Three of these cut the grass under a robotic mower. Each swings freely on a shoulder screw 88 mm from the axis of a disc that turns at 3,000 rpm. The shoulder is 6 mm thick and leaves a gap 1 mm high, and the screw's head is 9 mm across. The cut should be 220 mm wide, and a fixed shield surrounds the disc at a radius of 114 mm. The blade must fold back when it meets a stone, live with wet grass, and be light, so that little energy goes into whatever it hits. Users replace it themselves; first fitting alone takes 60,000 a year.

A 220 mm cut from a pivot at 88 mm leaves 22 mm of reach. The blade is 35 × 18 mm with its eye 13.4 mm from one end, so its outer corners run on a radius of 110 mm, 4 mm inside the shield.

At 0.6 mm thickness it weighs about 2.5 g. Its centre of mass runs at a radius of about 92 mm, so it pulls with 0.0025 × 314² × 0.092 = 23 N. On the 6 mm shoulder that is only about 6 MPa. The 6.3 mm hole and 0.4 mm of play in height let it swing freely.

Both long sides are ground to an edge of 17°, so a worn blade can be turned over and used again. Stainless steel 420 hardens and still resists wet grass. The blade is pierced and blanked from strip, then hardened and ground.

The part in FreeCAD (millimetres):

```python
"""Blade. Its origin lies in the eye; both long sides are ground to an edge."""

import math
import FreeCAD as App
import Part
from FreeCAD import Vector

BLADE, BLADE_HOLE, BLADE_EYE, BLADE_EDGE = (35, 18, 0.6), 6.3, 13.4, 17


def slope(degrees):
    return math.tan(math.radians(degrees))


length, width, thick = BLADE
bevel = thick / slope(BLADE_EDGE)
points = [
    Vector(-BLADE_EYE, -width / 2, 0),
    Vector(-BLADE_EYE, width / 2, 0),
    Vector(-BLADE_EYE, width / 2 - bevel, thick),
    Vector(-BLADE_EYE, bevel - width / 2, thick),
]
profile = Part.Face(Part.makePolygon(points + points[:1]))
blade = profile.extrude(Vector(length, 0, 0))
blade = blade.cut(Part.makeCylinder(BLADE_HOLE / 2, thick + 2, Vector(0, 0, -1)))

result = blade
Part.show(result)
```
